A status lamp shines up through a window in a drone's hollow front arm, and this piece covers the window, spreads the light and stays on without tools. Measure x along the arm from the window's end nearest the rotor; the window runs to x = 3.1 and is 5 mm wide. The arm is 13.2 mm wide at its lower rim and 11.5 mm high. Its sides lean in by 1°, and its upper corners are bevelled, 1.7 mm high and 2.1 mm wide. The side walls are about 1 mm thick at the rim. From x = -2.7 to 4.5 the plate under the arm is notched to within 5.8 mm of the centreline, with corners rounded to 1.2 mm, so the rim can be reached from below. The craft flies outdoors and gets knocked about. Two a craft, so 200,000 a year.

The notches invite a clip that grips the rim, so the band wraps over the arm and hooks 0.6 mm under each wall. To go on, each leg must spread by that 0.6 mm. For a leg about 10 mm long and 0.87 mm thick the strain is 1.5 x 0.87 x 0.6/10² = 0.8%, which nylon takes easily. Nylon is also tough, and undyed it lets the lamp's light through.

The band is 5.4 mm long and covers the window at both ends. It is 0.62 mm thick over the first 2.1 mm and 0.87 mm over the rest. Inside, it follows the arm's back and sides with 0.03 mm of room, and a bevel at the hooks leads it on. Under the rim the hooks have 0.13 mm, so the band has 0.16 mm of play in height and may rattle, though the hooks still hold it on. Lengthways the notches' rounded corners stop it after about 0.4 mm either way, and the window stays covered.

Its section runs straight along the arm. The mould opens in that direction, and the hooks need no slides.

The part in CadQuery (millimetres):

```python
"""Arm band. The front lamp's translucent clip; it hooks under the rim of the arm.

Here x is measured from the rotor's axis: the window's end nearest the rotor is at x = 38.2. The arm's lower rim is at z = 2.
"""

import math
import cadquery as cq

DRAFT = 1.0
HALF, TOP = 6.6, 13.5           # the arm's half width and top along the band
RIM_Z = 2                       # the arm's lower rim, which rests on the plate under it
BAND_X, BAND_STEP, BAND_END = 36.4, 38.5, 41.8


def lean(degrees):
    return math.tan(math.radians(degrees))


def both_sides(half):
    return [*half, *((-y, z) for y, z in reversed(half))]


def beam(under, x0, x1, grow):
    """A length of the arm, grown outward: drafted sides, a bevel and a flat back."""
    side = lambda z: HALF - (z - RIM_Z) * lean(DRAFT)
    corners = both_sides([(side(under), under), (side(TOP - 1.7), TOP - 1.7), (HALF - 2.3, TOP)])
    return (
        cq.Workplane("YZ", origin=(x0, 0, 0))
        .polyline(corners).close()
        .offset2D(grow, "intersection")
        .extrude(x1 - x0)
        .edges("|X").edges(">>Z[1]").fillet(1.6 + grow)
        .edges("|X").edges(">Z").fillet(2 + grow)
    )


band = beam(RIM_Z - 0.9 + 0.65, BAND_X, BAND_STEP, 0.65).union(
    beam(RIM_Z - 0.9 + 0.9, BAND_STEP, BAND_END, 0.9)
)
band = band.cut(beam(RIM_Z - 0.1, BAND_X - 1, BAND_END + 1, 0.03))

hook = HALF - 0.6
mouth = (
    cq.Workplane("YZ", origin=(BAND_X - 1, 0, 0))
    .polyline(both_sides([(hook + 0.6, RIM_Z - 1), (hook, RIM_Z - 0.4), (hook, RIM_Z + 1)])).close()
    .extrude(BAND_END - BAND_X + 2)
)

result = band.cut(mouth)
```
